Under the upper panel of a wooden outside door, one strip has to carry the panel, hold its foot and shed the rain that runs down it. It lies on a rail 68 mm thick, between stiles 608 mm apart that have grooves 40 wide and 15 deep, centred in the thickness. Heights count from the rail's top, depths from the outer face. The panel is 39 thick, 638 wide and 14 kg, centred at depth 34, with its foot at height 26. An 8 mm steel pin stands out 18 mm below the foot at mid-width and takes the weight. Sealing tape 15 mm wide, good for gaps of 5 to 15 mm, goes under the panel's room side. Two 6 mm drains in the rail start 230 mm either side of the middle, at depth 17, and lean 3° outwards going down. The strip may rise to 45 mm. Timber moisture varies by four points, and the stiles must not restrain the strip's swelling. We need 40 a year.

Water, weight and swelling meet here. The strip is oak like the rail, so both move together when edge-glued. It is planed, routed and varnished.

At 35 mm high it has a groove 40 mm wide and 15 mm deep. The floor lies 6 mm below the panel, within the tape's range, and the panel's foot is covered by 9 mm. The pin's hole goes 12 mm deeper and leaves 8 mm of oak under it, so the strip carries the panel and the tape doesn't.

The outer lip falls 4 mm over its 14 mm width, so rain runs off instead of standing against the panel. What gets into the groove leaves by two 6 mm drains that line up with the rail's. They start near the groove's weather side, clear of the tape.

Tongues 39 mm thick and 14.5 mm long enter the stiles' grooves. They leave 0.5 mm all round for elastic sealant, which keeps water out and lets the strip swell.

The part in CadQuery (millimetres):

```python
"""Ledge strip, glued on top of the rail under the upper panel; it takes the panel's foot."""

import cadquery as cq

FIT = 0.2
OPEN_W = 784
LEAF_T = 68
REBATE, GAP = 16, 4  # frame's rebate, gap that lets the leaf swell
LEAF_W = OPEN_W + 2 * (REBATE - GAP)
STILE_W = 100
STRIP_H = 35
EASE = 2
SIGHT_W = LEAF_W - 2 * STILE_W
RECESS = 14
GROOVE_W, GROOVE_D = LEAF_T - 2 * RECESS, 15
BED = 0.5
STUB_L = SIGHT_W + 2 * (GROOVE_D - BED)
DOWEL_D, DOWEL_SEAT = 8, 12
LEDGE_FALL = 4
DRAIN_D, DRAIN_X, DRAIN_Y, DRAIN_LEAN = 6, 230, 18, 3  # they start on the groove's floor and lean outward going down, to meet the rail's

# The origin is the middle of the outer face's lower edge. The ledge falls outward.
strip = (
    cq.Workplane("YZ")
    .polyline([(0, 0), (LEAF_T, 0), (LEAF_T, STRIP_H), (RECESS, STRIP_H), (0, STRIP_H - LEDGE_FALL)])
    .close()
    .extrude(SIGHT_W / 2, both=True)
    .edges("|X and (<Y or >Y)")
    .filter(lambda e: e.Center().z > STRIP_H / 2)
    .fillet(EASE)
)

# Stub tongues fill the stiles' grooves.
stub = cq.Workplane("XY", origin=(0, LEAF_T / 2, 0)).box(
    STUB_L, GROOVE_W - 2 * BED, STRIP_H, centered=(True, True, False)
)
groove = cq.Workplane("XY", origin=(0, LEAF_T / 2, STRIP_H)).box(2 * STUB_L, GROOVE_W, 2 * GROOVE_D)
dowel_hole = (
    cq.Workplane("XY", origin=(0, LEAF_T / 2, STRIP_H))
    .circle((DOWEL_D + FIT) / 2)
    .extrude(-(GROOVE_D + DOWEL_SEAT))
)
drains = (
    cq.Workplane("XY")
    .pushPoints([(-DRAIN_X, 0), (DRAIN_X, 0)])
    .circle(DRAIN_D / 2)
    .extrude(2 * STRIP_H, both=True)
    .rotate((0, 0, 0), (1, 0, 0), -DRAIN_LEAN)
    .translate((0, DRAIN_Y, STRIP_H - GROOVE_D))
)

result = strip.union(stub).cut(groove).cut(dowel_hole).cut(drains)
```
